When power fails, a pin locks each joint of a robot arm by rising 2 mm into the path of a four-armed steel star on the motor shaft. Heights below are in mm from the top of the pin's guide boss, along the pin's axis.

- Guide: PTFE-lined bush, bore 6, from −10.2 to −0.2. The floor at −10.2 is the lower stop.
- A coil spring, 3.9 outside, stands on that floor. It is 9 long with the pin down (2.3 N) and 11 with it up (1.5 N).
- The star lies from 2.5 to 4.0, and its arm tips pass 2.5 from the axis. It turns free with the pin down; with the pin up, the overlap is at least 2.5.
- A solenoid's flat face at 12.6 is the upper stop. Its 2 mm rod pushes the pin down through a 2.2 hole. A circuit board below it has a 5.6 hole.
- Above the boss, stay within 7 of the axis.
- Sideways blow from the star: about 1 kN.
- The spring is weak, so keep the pin light.
- 12,000 a year.

The pin has three diameters, each set by a neighbour, so it is turned in one piece from 42CrMo4, then hardened and ground to slide and take blows.

The shank is 5.96 mm for the 6 mm bush. It is bored 4.2 mm wide and 9 mm deep, which houses the spring and brings the pin to about 3 g. With the pin down, the shank's end rests on the floor and the head stays 0.2 mm clear of the bush. With it up, 8 mm of shank is still guided.

The head is 11 mm across and 2 mm thick. It overlaps the star's arms by 3 mm. Down, it lies 0.5 mm below the star; up, it covers the star's full thickness.

The 3 mm stem passes the arm tips with 1 mm to spare, and is too wide for the solenoid's hole, so it stops on the face. It is 8.6 mm long, which gives the 2 mm stroke.

At the bush's mouth the blow bends the hollow shank: 1000 N × 3.45 mm / 15.7 mm³ = 220 MPa, modest for this steel when hardened.

The part in build123d (millimetres):

```python
"""Brake pin, stem toward +z. Here z = 0 is the top of its head, which lies 2 above the top of the guide boss with the pin down, and 4 above it with the pin up."""

import math
from build123d import *

edge_break = 0.3
plate_t = 4
board_standoff = 18
board_t = 1.6
brake_stroke = 2
brake_head = (11, 2)
brake_shank = 6
brake_stem = 3
brake_hollow = 4.2
brake_spring_len = 9
guide_h = 7
guide_floor = 0.8


def broken(corners):
    """Corners (r, z) or (r, z, chamfer) as plain points."""
    points = []
    for before, corner, after in zip(corners[-1:] + corners[:-1], corners, corners[1:] + corners[:1]):
        if len(corner) == 2:
            points.append(corner)
        else:
            for other in (before, after):
                share = corner[2] / math.dist(corner[:2], other[:2])
                points.append((corner[0] + (other[0] - corner[0]) * share, corner[1] + (other[1] - corner[1]) * share))
    return points


def half_section(corners, rounds=None):
    """The sketch of a turned shape; rounds gives radii for corners by their number."""
    with BuildSketch() as sketch:
        with BuildLine():
            Polyline(broken(corners), close=True)
        make_face()
        for k, radius in (rounds or {}).items():
            fillet(sketch.vertices().sort_by_distance(corners[k][:2])[0], radius)
    return Plane.XZ * sketch.sketch


stem_top = board_standoff + board_t - guide_h - brake_head[1] - brake_stroke  # meets the solenoid when the brake is on


def brake_pin_section():
    """A shank with the spring inside, the head that the star meets, and a stem. Set, it keeps 8 of its 10 in the bush."""
    under, head, shank, stem, hollow = -brake_head[1], brake_head[0] / 2, brake_shank / 2 - 0.02, brake_stem / 2, brake_hollow / 2
    low = under + guide_floor - guide_h - plate_t
    return [(hollow, low), (shank, low, edge_break), (shank, under), (head, under, 0.15), (head, 0, 0.15), (stem, 0, edge_break), (stem, stem_top), (0, stem_top),
            (0, low + brake_spring_len), (hollow, low + brake_spring_len)]


with BuildPart() as pin:
    revolve(half_section(brake_pin_section()), Axis.Z)

result = pin.part
```
